This is the ground of one half of a backgammon field. Checkers 44 mm across are pushed over it all evening and must not catch anywhere.

It lies on flat card in a space 480 x 271 mm, bounded by covered walls and a divider. Twelve leather points belong to the field. Each is a triangle 1 mm thick, 41 mm wide at its base and 190 mm long. Six stand with their bases on each short edge, 44.5 mm apart and centred on the width, pointing inwards. They are glued to the same card.

The ground should be quiet under dice and look different from the points. 600 a year, for indoor use.

Points glued on top of a full sheet would stand 1 mm proud, and every checker would hit their edges. So the ground has twelve openings, and the points lie in them on the card. It is felt, soft under the dice, and 1 mm thick like the points, which makes the surface flush.

The sheet fills the space, 480 x 271 mm. Each opening has exactly the outline of a point and runs out to the short edge. Between the bases, tongues of felt 3.5 mm wide remain, with 3.75 mm at the outer ones. They are narrow, but they lie flat and are glued along their whole length.

A steel-rule die cuts the outline and all openings in one stroke. Their positions then repeat from sheet to sheet, and points cut to the same triangle drop in without trimming.

CAD program (CadQuery, mm):

```python
"""Felt."""

import cadquery as cq

LENGTH = 510
WIDTH = 360
WALL = 15
SKIN = 1
INSIDE = LENGTH - 2 * WALL
POCKET = 46
DIVIDER = 13
FIELD = WIDTH - 2 * WALL - POCKET - DIVIDER
POINT_L, POINT_W, POINT_PITCH = 190, 41, 44.5
ON_FLOOR = (True, True, False)


def point_places():
    """The twelve points of a field, round the board; they alternate white and black."""
    rows = [(k - 2.5) * POINT_PITCH for k in range(6)]
    return [cq.Location((-INSIDE / 2, y, 0)) for y in rows] + [
        cq.Location((INSIDE / 2, -y, 0), (0, 0, 180)) for y in rows
    ]


def make_point():
    return (
        cq.Workplane("XY")
        .polyline([(0, POINT_W / 2), (0, -POINT_W / 2), (POINT_L, 0)])
        .close()
        .extrude(SKIN)
    )


result = cq.Workplane("XY").box(INSIDE, FIELD, SKIN, centered=ON_FLOOR)
point = make_point().val()
for place in point_places():
    result = result.cut(cq.Workplane(obj=point.moved(place)))
```
